When a linear module's carriage is lifted off its base, the 25 balls of each loaded row, 2.5 mm in diameter, would fall out sideways; this part keeps one row in. It travels with the carriage, inside a slot in the base's track that is 0.9 mm wide and whose floor is 2.1 mm outward from the ball centres. At both ends of the row a plastic cap can hold it: the cap's outer face has a recess 0.7 mm wide and 0.6 mm deep, its floor 38.9 mm from the row's middle, which runs inward to 1.75 mm behind the ball centres and then turns up by 2.3 mm. A rubber wiper lies flat over that face. Off the base it bears only the balls' weight, in grease. 2,000 a year.

Whatever holds the balls has to pass through a 0.9 mm slot without touching it, so a thin wire is the natural form. I use 0.5 mm spring wire in 301 stainless. Its centre runs 1.6 mm from the ball centres, which leaves 0.1 mm to the balls, 0.25 mm to the slot's floor and 0.2 mm at each side.

The straight part spans both caps, 78.3 mm between the centres of its legs. Each end bends inward by 3.35 mm along the cap's recess, then up by 2.2 mm. That last hook stops the wire from sliding outward under the balls' weight. In the recess it lies 0.1 mm below the cap's face, so the wiper still lies flat.

All bends have a 1 mm radius, twice the wire's diameter. The wire is sprung on after the balls are in, and needs no other fastening.

CAD program (build123d, mm):

```python
"""Ball retainer. Spring wire along the loaded balls, in the base track's root. It is sprung over both caps, and keeps the balls in a carriage that is off its base.
X runs along the row from its middle, Y outward from the wire's own centre line, which lies 1.6 outside the ball centres, and Z up."""

from build123d import *

CHANNEL_Y = 15
BALL_D = 2.5
GUIDE_GAP = 0.5
BALL_Y = CHANNEL_Y - GUIDE_GAP / 2
CAP_T = 7
WIRE_D, WIRE_PLAY, WIRE_R, WIRE_HOOK_Y, WIRE_HOOK, WIRE_SLOT = 0.5, 0.1, 1, 13, 2.2, 0.6  # the ball retainer
WIRE_Y = BALL_Y + (BALL_D + WIRE_D) / 2 + WIRE_PLAY
PAD_L = 13
PAD_PITCH = 26
SLIDER_L = 2 * PAD_PITCH + PAD_L
WIRE_X = SLIDER_L / 2 + CAP_T - WIRE_SLOT + WIRE_D / 2


def symmetric(half):
    """Points (x, y, z) of the whole wire's path, from those of its +X half, listed from the hook's tip."""
    return [*half, *[(-u, *rest) for u, *rest in reversed(half)]]


leg = WIRE_HOOK_Y - WIRE_Y
half = [(WIRE_X, leg, WIRE_HOOK), (WIRE_X, leg, 0), (WIRE_X, 0, 0)]
with BuildPart() as wire:
    with BuildLine() as path:
        FilletPolyline(*symmetric(half), radius=WIRE_R)
    with BuildSketch(Plane(path.line @ 0, z_dir=path.line % 0)):
        Circle(WIRE_D / 2)
    sweep(path=path.line)

result = wire.part
```
